The electronics behind a small motor need a dust cover to IP40, 8,000 a year, that can go on after the cables are in place. It seats on a cap 41.4 mm square, its corners on a 53.4 mm circle, with M2.5 threads 16.5 mm either side of the axis; inside are a 33 x 23 mm board, notched to 5.6 mm radius round those threads, and screw heads up to 14.6 mm from the cap, and the whole may be 25 mm long. Both cables leave through one side between the threads, in a rubber grommet that stands on the cap: its neck is 16.8 mm wide at the foot and 9.9 mm high, with sides leaning in by 3 degrees, top corners of 4.2 mm radius and 2.25 mm between its lips.

The cables can't be threaded through a closed hole, so the slot for the grommet is open at the seating edge and the cover slides down over it. The slot is 16.4 mm wide and 9.7 mm high, 0.2 mm tighter than the rubber on each side and at the top, so the leaning sides wedge the grommet as the cover seats. The 2 mm wall fits between its lips.

Two recesses, 5.6 mm wide, run down the sides to a 2 mm floor at the cap. Short M2.5 x 6 screws then do, with 4 mm in the thread, and the recess walls pass through the board's notches. At 20 mm long the cover leaves 3.4 mm above the screw heads.

PC-ABS is tough and moulds cleanly. With 1 degree of draft and recesses open to the rear, the mould needs two halves and no slides, because the core shuts off the slot and the screw holes.

The part in FreeCAD (millimetres):

```python
"""Encoder cover. z = 0 seats on the rear cap."""

import FreeCAD as App
import Part
from FreeCAD import Vector
from math import acos, cos, degrees, radians, sin, sqrt, tan

FRAME = 42
CORNER_D = 54
M25_CLEAR = 2.9
REAR_CAP_L = 10.5
CAP_DRAFT = 1.5
CAST_STOCK = 0.4
COVER_L, COVER_WALL, COVER_DRAFT, COVER_R, COVER_INNER_R = 20, 2, 1, 2.5, 0.8
COVER_SCREW_X, SCALLOP_W, SCALLOP_R = 16.5, 5.6, 0.5
SLOT_W, SLOT_H, SLOT_CORNER, SLOT_DRAFT = 16.4, 9.7, 4, 3  # the cover's cable slot
COVER_INSET = (REAR_CAP_L + CAST_STOCK) * tan(radians(CAP_DRAFT))  # the cover is flush with the drafted cap
COVER_W = FRAME - 2 * COVER_INSET


def edges_at(shape, z):
    """The edges that lie at height z."""
    return [e for e in shape.Edges if abs(e.CenterOfMass.z - z) < 1e-3]


def arc_wire(arcs, z):
    """A closed wire of arcs (x, y, radius, start angle, end angle), joined by lines."""
    runs = []
    for x, y, r, start, end in arcs:
        angles = [radians(a) for a in (start, (start + end) / 2, end)]
        runs.append([Vector(x + r * cos(a), y + r * sin(a), z) for a in angles])
    edges = []
    for run, following in zip(runs, runs[1:] + runs[:1]):
        edges.append(Part.Arc(*run).toShape())
        if run[-1].distanceToPoint(following[0]) > 1e-6:
            edges.append(Part.makeLine(run[-1], following[0]))
    return Part.Wire(edges)


def square(half, z):
    corners = [(-half, -half), (half, -half), (half, half), (-half, half), (-half, -half)]
    return Part.makePolygon([Vector(x, y, z) for x, y in corners])


def cover_body():
    """The drafted 42 mm square with its corners turned off."""
    draft = COVER_L * tan(radians(COVER_DRAFT))
    corner_r = CORNER_D / 2 - COVER_INSET
    body = Part.makeLoft([square(COVER_W / 2, 0), square(COVER_W / 2 - draft, COVER_L)], True, True)
    body = body.common(Part.makeCone(corner_r, corner_r - draft, COVER_L)).Solids[0]
    return body.makeFillet(COVER_R, edges_at(body, COVER_L))


def cable_slot():
    """The cover's cable slot, standing on z = 0 and running from the plane y = 0."""
    foot = SLOT_W / 2
    head = foot - SLOT_H * tan(radians(SLOT_DRAFT))
    points = [(-foot, 0), (foot, 0), (head, SLOT_H), (-head, SLOT_H), (-foot, 0)]
    profile = Part.Face(Part.makePolygon([Vector(x, 0, z) for x, z in points]))
    slot = profile.extrude(Vector(0, FRAME, 0))
    corners = [e for e in edges_at(slot, SLOT_H) if abs(e.CenterOfMass.y - FRAME / 2) < 1e-3
               and abs(e.Length - FRAME) < 1e-3]
    return slot.makeFillet(SLOT_CORNER, corners)


def scallop():
    """The recess for the cover's screw on +x."""
    def plan(r, z):
        return arc_wire([
            (COVER_SCREW_X, 0, r, 90, 270),
            (COVER_SCREW_X + SCALLOP_W, 0, r, -90, 90),
        ], z)

    r = SCALLOP_W / 2
    draft = COVER_L * tan(radians(COVER_DRAFT))
    recess = Part.makeLoft([plan(r, COVER_WALL), plan(r + draft, COVER_WALL + COVER_L)], True, True)
    return recess.makeFillet(SCALLOP_R, edges_at(recess, COVER_WALL))


def cover_room(wall):
    corner = 2 * COVER_INNER_R
    # centres of the rounded corners
    a = COVER_W / 2 - wall - corner
    turned = CORNER_D / 2 - COVER_INSET - wall - corner
    b = sqrt(turned**2 - a**2)
    s = SCALLOP_W / 2 + wall + corner
    angle = degrees(acos(a / turned))

    def plan(r, z):
        half = [
            (b, -a, r, -90, angle - 90),
            (0, 0, turned + r, angle - 90, -angle),
            (a, -b, r, -angle, 0),
            (a, -s, r, 0, 90),
            (COVER_SCREW_X, 0, s - r, -90, -270),
            (a, s, r, -90, 0),
            (a, b, r, 0, angle),
            (0, 0, turned + r, angle, 90 - angle),
            (b, a, r, 90 - angle, 90),
        ]
        return arc_wire(half + [(-x, -y, q, start + 180, end + 180) for x, y, q, start, end in half], z)

    height = COVER_L - wall
    draft = height * tan(radians(COVER_DRAFT))
    room = Part.makeLoft([plan(corner, 0), plan(corner - draft, height)], True, True)
    return room.makeFillet(COVER_INNER_R, edges_at(room, height))


cover = cover_body()
recess = scallop()
for turn in (0, 180):
    cover = cover.cut(recess.rotated(Vector(0, 0, 0), Vector(0, 0, 1), turn))
cover = cover.cut(cover_room(COVER_WALL))
cover = cover.cut(cable_slot())
for x in (-COVER_SCREW_X, COVER_SCREW_X):
    cover = cover.cut(Part.makeCylinder(M25_CLEAR / 2, COVER_WALL, Vector(x, 0, 0)))

result = cover.removeSplitter()
Part.show(result)
```
